Two 9 kg heads run side by side on this beam, between columns 950 mm apart. It may bend 0.05 mm. Datum: mid-length, mid-height, on the rails' seat; x along, y up, z forward.

- Columns: M5 screws along x at y ±41.5, z −15 and −71; 4 mm dowels at y ±32, z −5.
- Two rails, 15 wide and 900 long, at y ±30, M3 every 40.
- Belt motors at x ±440: 23 mm pulley in front; mounting plate on a face at z −10, M5 at x ±399, y ±17. Plate and motor are 60 wide, 62 deep, and go in from the rear; the plate is 83 long, from x ±388 to ±471.
- Lids over the motors, on the rear: M3 at x ±380 and ±468, y ±33.5.
- Idlers: M5 at x ±28, on 14 mm feet at z −4.
- Sensors: M3 at x ±401.5 and ±420.5, y 0.
- Stops: M4 at x 0 and ±465, y ±10.
- Cable chains on top: M3 at x ±95, z −24 and −46.
- Leads run hidden.
- 100 a year.

Straight rail seats, stiffness and hidden motors all point to a hollow section. At 100 a year an extrusion die pays against hollowing a solid bar, so this is a 6063-T6 profile, sawn to 950 mm.

The box is 100 mm high and 80 deep behind the seat. Its front web is 10 mm thick, for the threads and the motor plates; the other walls are 4 mm. Both heads at mid-span bend it by 180 × 950³ / (48 × 69,000 × 3.1 million) = 0.015 mm. The box also resists twist, least at the motor windows.

An extruded face isn't straight enough for rails. Two raised pads are milled flat, and the 1.5 mm edge left along the lower one aligns the first rail. A trough between the pads gives the belt room. Screw ports in the corners take the column screws. Windows in the rear wall admit the motors, and 30 mm holes in the top pass the chains' leads.

CAD program (build123d, mm):

```python
"""Beam, drawn lying on its back: TOP is its front, with the rails' seats, and BACK its upper side."""

import math
from build123d import *

def grid(us, vs):
    return [(u, v) for u in us for v in vs]


def both(half, middle=0):
    return (middle - half, middle + half)


TOP, BOTTOM, RIGHT, LEFT, BACK, FRONT = (0, 0, 1), (0, 0, -1), (1, 0, 0), (-1, 0, 0), (0, 1, 0), (0, -1, 0)
PITCH = {2: 0.4, 3: 0.5, 4: 0.7, 5: 0.8, 6: 1, 8: 1.25}
PRESS = {4: 3.98, 6: 5.98}
DOWEL_DEPTH = 7.5
BASE_HALF = 475
RAIL_YS = both(30)
DATUM_H, RAIL_PAD, RAIL_SEAT = 1.5, 41, (-37.5, 38.5)  # both seats are milled into extruded pads; the first rail lies against the edge that is left
TROUGH_HALF = 21
TROUGH_Z = -2
PULLEY_HOLE = 30
IDLER_SEAT_Z, IDLER_FOOT_D = -4, 14
SENSOR_X, SENSOR_SCREWS, SENSOR_LEAD = -16, grid(both(9.5), [0]), (28, -16)
TENSION_SCREWS = grid([41], both(17))
BEAM_Y = 170
BEAM_HALF = 50
BEAM_DEPTH = 80
BEAM_WEB = 10
BEAM_WALL = 4
BEAM_PORTS = grid(both(41.5), (-15, -71))
BEAM_DOWELS = grid(both(32), [-5])
X_RAIL_SCREWS = grid(range(-440, 441, 40), RAIL_YS)
X_PARK, X_MOTOR, X_IDLER, X_RANGE = -390, -440, -28, (-5, 320)
STOP_XS = (-465, 0, 465)
STOP_SCREWS = grid([0], both(10))
LID_X, LID_SCREWS = 424, grid(both(44), both(33.5))
CHAIN_X = 80
CHAIN_Y = 205
CHAIN_PITCH = 30
CHAIN_SCREWS = grid([CHAIN_PITCH / 2], both(11))
CHAIN_DUCT_X = 52
CHAIN_DUCT_D = 30
FACING = {TOP: Rot(0, 0, 0), BOTTOM: Rot(180, 0, 0), RIGHT: Rot(0, 90, 0), LEFT: Rot(0, -90, 0), BACK: Rot(-90, 0, 0), FRONT: Rot(90, 0, 0)}
CUT = Mode.SUBTRACT
UNDER = (Align.CENTER, Align.CENTER, Align.MAX)


def moved(points, du, dv=0):
    return [(u + du, v + dv) for u, v in points]


def spots(side, level, points):
    """Places on the face that looks to `side`; a point gives the two other coordinates in the order x, y, z."""
    return [Pos((level, u, v) if side[0] else (u, level, v) if side[1] else (u, v, level)) * FACING[side] for u, v in points]


def outline(corners):
    """A sketch through corners (u, v) or (u, v, radius)."""
    points = [c[:2] for c in corners]
    area = sum(a[0] * b[1] - a[1] * b[0] for a, b in zip(points, points[1:] + points[:1]))
    with BuildSketch() as sketch:
        Polygon(*(points if area > 0 else points[::-1]), align=None)
        for u, v, radius in (c for c in corners if len(c) == 3 and c[2]):
            fillet(sketch.vertices().sort_by_distance((u, v, 0))[0], radius)
    return sketch.sketch


def oblong(us, vs, radius=0):
    return [(us[0], vs[0], radius), (us[1], vs[0], radius), (us[1], vs[1], radius), (us[0], vs[1], radius)]


def symmetric(half):
    return [*half, *[(-c[0], *c[1:]) for c in reversed(half)]]


def prism(axis, section, span, mode=Mode.ADD):
    """Extrudes a sketch, or a list of corners, along X, Y or Z."""
    plane, way = {"X": (Plane.YZ, RIGHT), "Y": (Plane.XZ, BACK), "Z": (Plane.XY, TOP)}[axis]
    sketch = outline(section) if isinstance(section, list) else section
    extrude(Pos(Vector(way) * min(span)) * (plane * sketch), amount=abs(span[1] - span[0]), dir=way, mode=mode)


def block(xs, ys, zs, mode=Mode.ADD):
    with Locations((min(xs), min(ys), min(zs))):
        Box(*(abs(b - a) for a, b in (xs, ys, zs)), align=Align.MIN, mode=mode)


def holes(side, level, points, d, depth):
    with Locations(*spots(side, level, points)):
        Cylinder(d / 2, depth, align=UNDER, mode=CUT)


def tapped(side, level, points, m, depth, blind=False):
    holes(side, level, points, m, depth)
    if blind:
        holes(side, level, points, m - PITCH[m], depth + 2 * PITCH[m])


def screw_port(at, m, wall, mouth):
    """In a sketch: an extruded port at the tap's core size, open toward `mouth` degrees."""
    core = m - PITCH[m]
    with Locations(at):
        Circle(core / 2 + wall)
        Circle(core / 2, mode=CUT)
        Rectangle(core / 2 + wall + 0.1, core / 2, rotation=mouth, align=(Align.MIN, Align.CENTER), mode=CUT)


X_SENSOR = X_PARK + X_RANGE[0] + SENSOR_X


def rail_pad():
    """Half the section of a rail bed as extruded, from the outer edge of a pad in to the trough."""
    return [(RAIL_PAD, 0, 0.5), (RAIL_PAD, DATUM_H, 0.5), (TROUGH_HALF, DATUM_H, 0.5), (TROUGH_HALF, TROUGH_Z, 0.5)]


def beam_section():
    with BuildSketch() as sketch:
        add(outline(symmetric([(BEAM_HALF, -BEAM_DEPTH, 1.5), (BEAM_HALF, 20, 1), (BEAM_HALF - 3, 20, 1), (BEAM_HALF - 3, 0, 1), *rail_pad()])))
        add(outline(oblong(both(BEAM_HALF - BEAM_WALL), (BEAM_WALL - BEAM_DEPTH, -BEAM_WEB), 4)), mode=CUT)
        for u, v in BEAM_PORTS:
            screw_port((u, v), 5, 3.4, math.degrees(math.atan2(-1 if v > -BEAM_DEPTH / 2 else 1, -math.copysign(1, u))))
    return sketch.sketch


def ends(points):
    return [(s * u, s * v) for s in (-1, 1) for u, v in points]

with BuildPart() as part:
    prism("X", beam_section(), both(BASE_HALF))
    block(both(BASE_HALF), RAIL_SEAT, (0, DATUM_H), CUT)
    holes(TOP, 0, ends([(X_IDLER, 0)]), IDLER_FOOT_D + 0.5, -IDLER_SEAT_Z)
    tapped(TOP, 0, X_RAIL_SCREWS + ends(moved(SENSOR_SCREWS, X_SENSOR)), 3, BEAM_WEB)
    tapped(TOP, 0, [p for x in STOP_XS for p in moved(STOP_SCREWS, x)], 4, BEAM_WEB)
    tapped(TOP, 0, ends([(X_IDLER, 0), *moved(TENSION_SCREWS, X_MOTOR)]), 5, BEAM_WEB)
    holes(TOP, 0, ends([(X_MOTOR, 0)]), PULLEY_HOLE, BEAM_WEB)
    holes(TOP, 0, ends(moved([SENSOR_LEAD], X_SENSOR)), 7, BEAM_WEB)
    for s, side in ((-1, LEFT), (1, RIGHT)):
        prism("Z", oblong((s * 384, s * (BASE_HALF + 10)), both(31), 6), (-BEAM_DEPTH, BEAM_WALL - BEAM_DEPTH), CUT)  # motor window
        tapped(BOTTOM, -BEAM_DEPTH, moved(LID_SCREWS, s * LID_X), 3, BEAM_WALL)
        tapped(side, s * BASE_HALF, BEAM_PORTS, 5, 18)
        holes(side, s * BASE_HALF, BEAM_DOWELS, PRESS[4], DOWEL_DEPTH)
        tapped(BACK, BEAM_HALF, [(s * (CHAIN_X + u), BEAM_Y - CHAIN_Y + v) for u, v in CHAIN_SCREWS], 3, BEAM_WALL)
        holes(BACK, BEAM_HALF, [(s * CHAIN_DUCT_X, BEAM_Y - CHAIN_Y)], CHAIN_DUCT_D, BEAM_WALL)

result = part.part
```
